A cockpit hangs on three ball joints, and on both sides of each ball a spacer fills the room to the fork's cheek. Six go into every machine, 180 a year. The bearing is a GEH 17: the ball is 29 mm in diameter, 20 wide and bored 17, in a race 12 wide. The fork's cheeks stand 76 mm apart, and an M12 screw clamps ball and spacers between them. The joint must tilt 25 degrees each way with the race still bearing on its full width. The race's housing has a mouth 42 mm across, and its outer faces lie 24 mm from the ball's centre. At worst the joint carries 3,200 N across the screw.

On its own the ball is too narrow. Its sphere ends 43.6 degrees from the middle and the race takes up 24.4, so the race would run off the edge beyond 19 degrees. The spacer therefore carries the sphere on: its shoulder has the ball's 14.5 mm radius, from the ball's flat down to a 17.5 mm neck. That gives 28 degrees.

The neck also has to pass the housing's mouth. At 25 degrees it clears it by only about 0.14 mm, so it can't be thicker.

A spigot 9.5 mm long centres the spacer in the ball's bore; 1,600 N on it presses with about 10 MPa. The body is 27.95 mm long, so ball and two spacers come to 75.9 mm and slide into the fork, and the screw draws the last 0.1 shut. It is turned from 303 stainless, which cuts cleanly and needs no plating on these fits.

CAD program (OpenSCAD, mm):

```openscad
/* Joint spacer. Misalignment spacer: its shoulder carries on the ball's sphere, so that the race bears in full to 28 degrees each way; on the ball alone it does to 19.
Origin on the ball's flat, 10 from the ball's centre; z runs out to the fork's cheek, and the spigot points down into the ball. */

$fn = 96;

LEAD_IN = 0.5;
BALL_D = 29;
BALL_W = 20;
BALL_BORE = 17;
SPACER_D = 17.5;
SPACER_BORE = 12.2;
FORK_GAP = 76;
SPACER_L = (FORK_GAP - BALL_W - 0.1) / 2;  // the M12 screw, at 20 N m, draws the cheeks over the last 0.1
SPIGOT_L = BALL_W / 2 - 0.5;
SPACER_FACE = sqrt(pow(BALL_D, 2) - pow(BALL_W, 2)) / 2;  // radius of the ball's flat
SPACER_CROWN = (sqrt(pow(BALL_D, 2) - pow(SPACER_D, 2)) - BALL_W) / 2;  // height at which the sphere meets the neck

function spacer_spigot() =
    let (r = BALL_BORE / 2 - 0.015)
    [[r - LEAD_IN, -SPIGOT_L], [r, LEAD_IN - SPIGOT_L], [r, 0]];

// the ball's sphere, from its flat up to the neck
function spacer_shoulder(steps = 8) =
    let (
        a0 = atan2(BALL_W / 2, SPACER_FACE),
        a1 = atan2(BALL_W / 2 + SPACER_CROWN, SPACER_D / 2)
    )
    [for (i = [1 : steps - 1])
        let (a = a0 + (a1 - a0) * i / steps)
        [BALL_D / 2 * cos(a), BALL_D / 2 * sin(a) - BALL_W / 2]];

module spacer() {
    rotate_extrude()
        polygon(concat(
            [
                [SPACER_D / 2, SPACER_CROWN],
                [SPACER_D / 2, SPACER_L],
                [SPACER_BORE / 2, SPACER_L],
                [SPACER_BORE / 2, -SPIGOT_L]
            ],
            spacer_spigot(),
            [[SPACER_FACE, 0]],
            spacer_shoulder()
        ));
}

spacer();
```
